The elbow of a long robot arm joins the upper arm to a rolling forearm and houses the wrist's drives. Datum: the elbow axis; x forward, y left, z up, in mm.

- Elbow reducer from the left: body 156, flange face at y = 74, twelve M8 on 174; peak 1,200 N m.
- Elbow motor from the right: axis at x = 78, z = 0, face at y = 19, pilot 95, four M8 on 115.
- Forearm axis along x at y = 0, z = 145. Its bearing pair, 140 across and 40 long, enters from the front and stops at x = 58. A cap with a 128 pilot closes the rear at x = -58.
- Three pinion units, 54 across, enter from the right at (x, z) = (38.5, 176), (21.5, 114) and (-26.5, 176), flanges at y = -94, within a 0.1 zone.
- A hood covers the right side. Under it a harness plate takes two M5 at x = -43, and a 6 mm air hose passes out at (x, z) = (-83, 145).
- On the elbow axis a 40 mm cable sleeve turns in a seal 52 across.
- The elbow's stop buffer stands on the left, on an M16 at (x, z) = (93, 85), face at y = 110. The water tube's bracket sits on top at z = 234, on two M5.
- Gears run in grease; outside is spray.
- It rides 840 mm out on the arm, so mass counts.
- 300 a year; little tooling money.

Riding so far out, the housing is aluminium A356. 300 a year with little tooling money means sand casting, here with two cores: one for the forearm's barrel, one for the elbow motor's pocket.

The barrel is 164 mm across, which leaves 12 mm of wall round the 140 mm bearing seat. Only at the seat's inner end, where the pinion seat at (38.5, 176) comes close, does a small patch thin to 3 mm. The bearing seat is bored from the front to a shoulder at x = 58, so the shoulder places the bearings.

On the right, the barrel's metal runs out to y = -94, flush with a 9 mm plate that carries the hood. The hood's joint and the three pinion flanges share this plane, so one cut faces them all, and the three 54 mm seats are bored from the same side to hold their zone.

On the left, the reducer sits in a 156 mm pilot. At 1,200 N m each of its twelve screws must hold 1,200 / 0.087 / 12 = 1.15 kN by friction under the flange. At a friction of 0.15 that takes 7.7 kN of clamp, and an M8 of class 8.8 gives about 16 kN.

Chills go where the metal is thick, as under the motor's seat. Milling from five sides finishes it, and paint covers the outside.

The air hose's hole is 6.8 mm, which leaves 0.4 mm all round the hose. Left open, this gap would let spray creep in under the hood, so flexible sealant fills it from the barrel's side of the plate once the hose is through. A new hose needs new sealant.

The model, in FreeCAD:

```python
"""Elbow housing."""

import math

import FreeCAD as App
import Part
from FreeCAD import Vector

FRONT, BACK, LEFT, RIGHT, UP = Vector(1, 0, 0), Vector(-1, 0, 0), Vector(0, 1, 0), Vector(0, -1, 0), Vector(0, 0, 1)

PITCH = {5: 0.8, 8: 1.25, 16: 2}
TAP_DRILL = {5: 4.2, 8: 6.8, 16: 14}
SPOT_FACE = {8: 15}
DOWEL = 5
DRAFT = 1.5
STOCK = 3
LEAD_IN = 0.5
CUTTER_RADIUS = 10
DRILL_POINT = 140
ELBOW_OFFSET = 145
MEDIUM_MOTOR_FRAME, MEDIUM_MOTOR_PILOT, MEDIUM_MOTOR_CIRCLE, MEDIUM_MOTOR_SHAFT_LENGTH = 100, 95, 115, 31
SMALL_MOTOR_CIRCLE, SMALL_MOTOR_FLANGE = 70, 7
PILOT = 3
REDUCER_BODY, REDUCER_LENGTH, REDUCER_FLANGE_TO = 156, 62, 42
SLEEVE, MODULE, WHEEL, PINION, MOTOR_Z = 40, 1.5, 80, 24, 97  # the offset drive of a hollow reducer
ELBOW_OUT = 116
ELBOW_SEAL_OUTER, ELBOW_SEAL_WIDTH = 52, 7
SEATED = 0.8
PANEL = 3
HOOD_FLANGE = 7
WING_Y = -94
WING = 9
BARREL_RADIUS = 82
BARREL_REAR = -58
BARREL_FRONT = 100
BARREL_BORE = 128
ELBOW_FACE_Y, ELBOW_SEAT_Y, ELBOW_CHAMBER, ELBOW_CHAMBER_Y = ELBOW_OUT - REDUCER_FLANGE_TO, ELBOW_OUT - MOTOR_Z, 130, 33
ELBOW_MOTOR_X = MODULE * (WHEEL + PINION) / 2
WING_OUTLINE = [(0, 0, 105), (113, -36, 36), (113, 30, 36), (64, 192, 38), (-42, 192, 38), (-67, 160, 38)]
NECK_OUTLINE = [(0, 0, 103), (118, -39, 29), (118, 36, 26)]
MOTOR_POCKET = [(0, -30, 62), (114, -36, 22), (114, 35, 22), (-58, 35, 22), (-58, -15, 32)]
ELBOW_STOP, TOP_PAD_Z = (93, 85), ELBOW_OFFSET + 89
STOP_LUG = [(*ELBOW_STOP, 25), (76, 108, 25)]
BARREL_BOSS, BARREL_BOSS_Y = (-8, 74, ELBOW_OFFSET - 40, ELBOW_OFFSET + 56, 30), BARREL_RADIUS + 3
AIR_HOLE = Vector(-83, WING_Y, ELBOW_OFFSET)
HYPOID_OFFSET, HYPOID_ROOT = 31, 7
WHEEL_HEIGHT = 12
MESH_GAP = 0.5
ROLL_BEARING_OUTER = 140
ROLL_BACK = 58
BEND_BACK = 2
FLANGE_BACK = -46
PINION_HEIGHT = WHEEL_HEIGHT + MESH_GAP + HYPOID_ROOT
CARTRIDGE, CARTRIDGE_SEAT, CARTRIDGE_BEARING_Z = 20, 54, -41
MOTOR_PINION_DIAMETER = 30
WRIST_MOTORS_AT = [(x, ELBOW_OFFSET + side * HYPOID_OFFSET)
                   for x, side in ((ROLL_BACK - PINION_HEIGHT, 1), (BEND_BACK + PINION_HEIGHT, -1), (FLANGE_BACK + PINION_HEIGHT, 1))]
BRACKET = 5


def polar(radius, angle):
    return radius * math.cos(math.radians(angle)), radius * math.sin(math.radians(angle))


def circle_of(diameter, count, first=0, centre=(0, 0)):
    spots = [polar(diameter / 2, first + 360 * k / count) for k in range(count)]
    return [(centre[0] + u, centre[1] + v) for u, v in spots]


def on_side(y, spots):
    return [Vector(x, y, z) for x, z in spots]


def on_end(x, spots):
    return [Vector(x, y, z) for y, z in spots]


def rim(circles, inset, spots):
    """Places inside an outline's edge: (number of its circle, angle on it)."""
    places = []
    for k, angle in spots:
        x, z, r = circles[k]
        dx, dz = polar(r - inset, angle)
        places.append((x + dx, z + dz))
    return places


def outline(circles, y, inset=0.0):
    """The wire of a band laid anticlockwise round circles in x and z."""
    normals = []
    for (xa, za, ra), (xb, zb, rb) in zip(circles, circles[1:] + circles[:1]):
        along = math.atan2(zb - za, xb - xa)
        normals.append(math.degrees(along - math.acos((ra - rb) / math.hypot(xb - xa, zb - za))))

    def on_circle(k, angle):
        x, z, r = circles[k]
        dx, dz = polar(r - inset, angle)
        return Vector(x + dx, y, z + dz)

    edges = []
    for k in range(len(circles)):
        turn = (normals[k] - normals[k - 1]) % 360
        start, middle, end = [on_circle(k, normals[k - 1] + turn * f) for f in (0, 0.5, 1)]
        edges.append(Part.Arc(start, middle, end).toShape())
        edges.append(Part.LineSegment(end, on_circle((k + 1) % len(circles), normals[k])).toShape())
    return Part.Wire(edges)


def box_outline(x0, x1, y0, y1, r):
    return [(x0 + r, y0 + r, r), (x1 - r, y0 + r, r), (x1 - r, y1 - r, r), (x0 + r, y1 - r, r)]


def sideways(circles, start, end, edge=0.0):
    """A cast body from y = start, where it has its outline, narrowing to y = end, where its edge is rounded."""
    height = abs(end - start)
    inset = height * math.tan(math.radians(DRAFT))
    if len(circles) == 1:
        x, z, r = circles[0]
        body = Part.makeCone(r, r - inset, height, Vector(x, start, z), LEFT if end > start else RIGHT)
    else:
        body = Part.makeLoft([outline(circles, start), outline(circles, end, inset)], True, True)
    if edge:
        body = body.makeFillet(edge, [e for e in body.Edges if all(abs(v.Y - end) < 0.001 for v in e.Vertexes)])
    return body


def turned(points, at, way):
    """A solid of revolution from (radius, z) points, with z = 0 at the place and z along way."""
    corners = [Vector(r, 0, z) for r, z in points]
    solid = Part.Face(Part.makePolygon(corners + corners[:1])).revolve(Vector(0, 0, 0), UP, 360)
    x = LEFT if abs(way.x) > 0.99 else FRONT
    solid.Placement = App.Placement(at, App.Rotation(x, way.cross(x), way, "ZXY"))
    return solid


# The room that each machined feature takes, entered against way
def bore(at, way, size, depth, above=0):
    return Part.makeCylinder(size / 2, depth + above + 0.2, at - way * depth, way)


def seat(at, way, size, depth):
    r = size / 2
    return turned([(0, 0.2), (r + LEAD_IN + 0.2, 0.2), (r, -LEAD_IN), (r, -depth), (0, -depth)], at, way)


def face(x, z, y0, y1, width, height):
    room = Part.makeBox(width, y1 - y0, height, Vector(x - width / 2, y0, z - height / 2))
    return room.makeFillet(CUTTER_RADIUS, [e for e in room.Edges if e.BoundBox.YLength > 1])


def drill_tip(size):
    return size / 2 / math.tan(math.radians(DRILL_POINT / 2))


def drill(at, way, size, depth):
    r = size / 2
    return turned([(0, 0.2), (r, 0.2), (r, -depth), (0, -depth - drill_tip(size))], at, way)


def stepped_hole(at, way, size, depth, core, core_depth):
    """A tapped or reamed hole with the drill under it."""
    return turned([(0, 0.2), (size / 2, 0.2), (size / 2, -depth), (core / 2, -depth), (core / 2, -core_depth),
                   (0, -core_depth - drill_tip(core))], at, way)


def tapped(size, length, grip, way, spots, through=0):
    pitch = PITCH[size]
    depth = through + 2 * pitch if through else length - grip + 1.6 * pitch
    return [stepped_hole(at, way, size, depth, TAP_DRILL[size], depth + 2 * pitch) for at in spots]


def grease_way(at, way, depth, above):
    """A spot face, the plug's thread and the passage under it."""
    size, length = 8, 10
    spot, thread, core = SPOT_FACE[size] / 2, size / 2, TAP_DRILL[size] / 2
    thread_depth = length + 1.6 * PITCH[size]
    return turned([(0, above + 0.2), (spot, above + 0.2), (spot, 0), (thread, 0), (thread, -thread_depth),
                   (core, -thread_depth), (core, -depth), (0, -depth - drill_tip(2 * core))], at, way)


def mastering_hole(at, way):
    """An axis is at its zero when the two pins of its gauge enter these holes in the links on either side of it."""
    return stepped_hole(at, way, DOWEL, 7, DOWEL - 0.2, 7.5)


def barrel_section(radius, parting, x):
    """Round toward the arm, and drafted out to the parting on the motors' side."""
    y, z = polar(radius, 90 - DRAFT)
    wide = z + (y - parting) * math.tan(math.radians(DRAFT))
    low, high = Vector(x, y, ELBOW_OFFSET - z), Vector(x, y, ELBOW_OFFSET + z)
    low_end, high_end = Vector(x, parting, ELBOW_OFFSET - wide), Vector(x, parting, ELBOW_OFFSET + wide)
    return Part.Face(Part.Wire([
        Part.Arc(low, Vector(x, radius, ELBOW_OFFSET), high).toShape(),
        Part.LineSegment(high, high_end).toShape(),
        Part.LineSegment(high_end, low_end).toShape(),
        Part.LineSegment(low_end, low).toShape()]))


def elbow_casting():
    parting = WING_Y - STOCK
    casting = barrel_section(BARREL_RADIUS, parting, -150).extrude(Vector(300, 0, 0))
    casting = casting.common(sideways(box_outline(BARREL_REAR - 8, BARREL_FRONT + 8, 0, 400, 8), parting, 100))
    for body in (
        sideways(WING_OUTLINE, parting, WING_Y + WING),
        sideways(NECK_OUTLINE, parting, ELBOW_FACE_Y + STOCK, 3),
        sideways(box_outline(BARREL_REAR + 2, 84, 50, 122, 8), parting, ELBOW_FACE_Y - 1, 3),
        sideways(STOP_LUG, parting, 110 + STOCK),
        sideways(box_outline(-4, 24, ELBOW_OFFSET + 70, TOP_PAD_Z + 5, 4), parting, -6),
        sideways(box_outline(*BARREL_BOSS), 40, BARREL_BOSS_Y, 5),
    ):
        casting = casting.fuse(body).removeSplitter()
    # Rooms for the elbow's gears
    casting = casting.cut(sideways([(0, 0, ELBOW_CHAMBER / 2 + 1)], ELBOW_FACE_Y + STOCK, ELBOW_CHAMBER_Y, 2))
    return casting.cut(sideways([(0, 0, REDUCER_BODY / 2 - STOCK)], ELBOW_FACE_Y + STOCK, ELBOW_OUT - REDUCER_LENGTH + 2, 3))


def elbow_core():
    r, print_length = BARREL_BORE / 2, 40
    rear, front = BARREL_REAR - print_length, BARREL_FRONT + print_length
    points = [(rear, 0), (rear, r - STOCK), (BARREL_REAR + 4, r - STOCK), (BARREL_REAR + 9, r + 1), (front - 50, r + 1), (front - 45, r - STOCK), (front, r - STOCK), (front, 0)]
    return turned([(radius, x) for x, radius in points], Vector(0, 0, ELBOW_OFFSET), FRONT)


def motor_core():
    return sideways(MOTOR_POCKET, WING_Y - STOCK, ELBOW_SEAT_Y - STOCK, 4)


elbow_motor = Vector(ELBOW_MOTOR_X, ELBOW_SEAT_Y, 0)
reducer_face = Vector(0, ELBOW_FACE_Y, 0)
chamber_floor = Vector(0, ELBOW_CHAMBER_Y, 0)
barrel_front = Vector(BARREL_FRONT, 0, ELBOW_OFFSET)
barrel_rear = Vector(BARREL_REAR, 0, ELBOW_OFFSET)

faces_and_bores = [
    # Hood face
    Part.makeBox(264, STOCK + 0.2, 356, Vector(22 - 264 / 2, WING_Y - STOCK - 0.2, 68 - 356 / 2))]
for at in on_side(WING_Y, WRIST_MOTORS_AT):
    # Pinion cartridge pilot and pinion room
    faces_and_bores += [seat(at, RIGHT, CARTRIDGE_SEAT, 1 - CARTRIDGE_BEARING_Z - CARTRIDGE), bore(at, RIGHT, MOTOR_PINION_DIAMETER + 4, 52)]
faces_and_bores += [
    # Elbow motor seat, pilot and pinion room
    face(ELBOW_MOTOR_X, 0, ELBOW_SEAT_Y - 20.2, ELBOW_SEAT_Y, MEDIUM_MOTOR_FRAME + 4, MEDIUM_MOTOR_FRAME + 4),
    bore(elbow_motor, RIGHT, MEDIUM_MOTOR_PILOT, PILOT + 0.5),
    bore(elbow_motor, RIGHT, 44, MEDIUM_MOTOR_SHAFT_LENGTH + 1),
    # Reducer face and pilot
    bore(reducer_face, LEFT, 204, 0, STOCK),
    seat(reducer_face, LEFT, REDUCER_BODY, REDUCER_LENGTH - REDUCER_FLANGE_TO + 1),
    # Sleeve seal and sleeve
    seat(chamber_floor, LEFT, ELBOW_SEAL_OUTER, ELBOW_SEAL_WIDTH + 0.5),
    bore(chamber_floor, LEFT, SLEEVE + 2, 19),
    # Stop lug
    face(84.5, 96.5, 110, 110 + STOCK + 0.2, 62, 68),
    # Barrel front and roll bearings
    bore(barrel_front, FRONT, 2 * BARREL_RADIUS + 2, 0, 50),
    seat(barrel_front, FRONT, ROLL_BEARING_OUTER, BARREL_FRONT - ROLL_BACK),
    # Barrel rear and rear cap pilot
    bore(barrel_rear, BACK, 2 * BARREL_RADIUS + 2, 0, 24),
    bore(barrel_rear, BACK, BARREL_BORE, 8),
    # Bracket pad
    Part.makeBox(40, 100, 6.2, Vector(10 - 40 / 2, -50 - 100 / 2, TOP_PAD_Z))]

holes = []
# Wrist motor screws
for centre in WRIST_MOTORS_AT:
    holes += tapped(5, 40, SMALL_MOTOR_FLANGE + CARTRIDGE, RIGHT, on_side(WING_Y, circle_of(SMALL_MOTOR_CIRCLE, 4, 45, centre)))
# Elbow motor screws
holes += tapped(8, 20, 10, RIGHT, on_side(ELBOW_SEAT_Y, circle_of(MEDIUM_MOTOR_CIRCLE, 4, 45, (ELBOW_MOTOR_X, 0))), ELBOW_CHAMBER_Y - ELBOW_SEAT_Y)
# Elbow hood screws
holes += tapped(5, 16, HOOD_FLANGE + SEATED, RIGHT, on_side(WING_Y, rim(WING_OUTLINE, 7, [(0, 185), (0, 255), (1, -40), (3, 55), (4, 100), (5, 175)]) + [(128, 80)]), WING)
# Junction screws
holes += tapped(5, 12, PANEL, RIGHT, on_side(WING_Y, [(-43, z) for z in (70, 95)]))
# Air hose
holes.append(drill(AIR_HOLE, RIGHT, 6.8, WING + 1))  # flexible sealant, not drawn, closes the gap round the hose
# Elbow case screws
holes += tapped(8, 40, 26, LEFT, on_side(ELBOW_FACE_Y, circle_of(174, 12, 15)))
# Elbow stop screw
holes += tapped(16, 65, 40, LEFT, on_side(110, [ELBOW_STOP]))
# Gear case grease plug
holes.append(grease_way(Vector(50, BARREL_BOSS_Y - 1, ELBOW_OFFSET), LEFT, 24, STOCK))
holes.append(mastering_hole(Vector(90, BARREL_RADIUS, ELBOW_OFFSET), LEFT))
# Roll cap screws
holes += tapped(5, 20, 12, FRONT, on_end(BARREL_FRONT, circle_of(152, 8, 22.5, (0, ELBOW_OFFSET))))
# Rear cap screws
holes += tapped(5, 16, 8, BACK, on_end(BARREL_REAR, circle_of(146, 6, 30, (0, ELBOW_OFFSET))))
# Elbow grease plugs
holes += [grease_way(Vector(140, 44, 0), FRONT, 44, STOCK), grease_way(Vector(-98, 44, 0), BACK, 44, STOCK)]
# Elbow bracket screws
holes += tapped(5, 12, BRACKET, UP, [Vector(10, y, TOP_PAD_Z) for y in (-70, -20)])

housing = elbow_casting().cut(elbow_core()).cut(motor_core())
# Takes the faces and bores one by one, then the holes, out of the part
for room in faces_and_bores:
    housing = housing.cut(room)
housing = housing.cut(holes)

result = housing.removeSplitter()
Part.show(result)
```
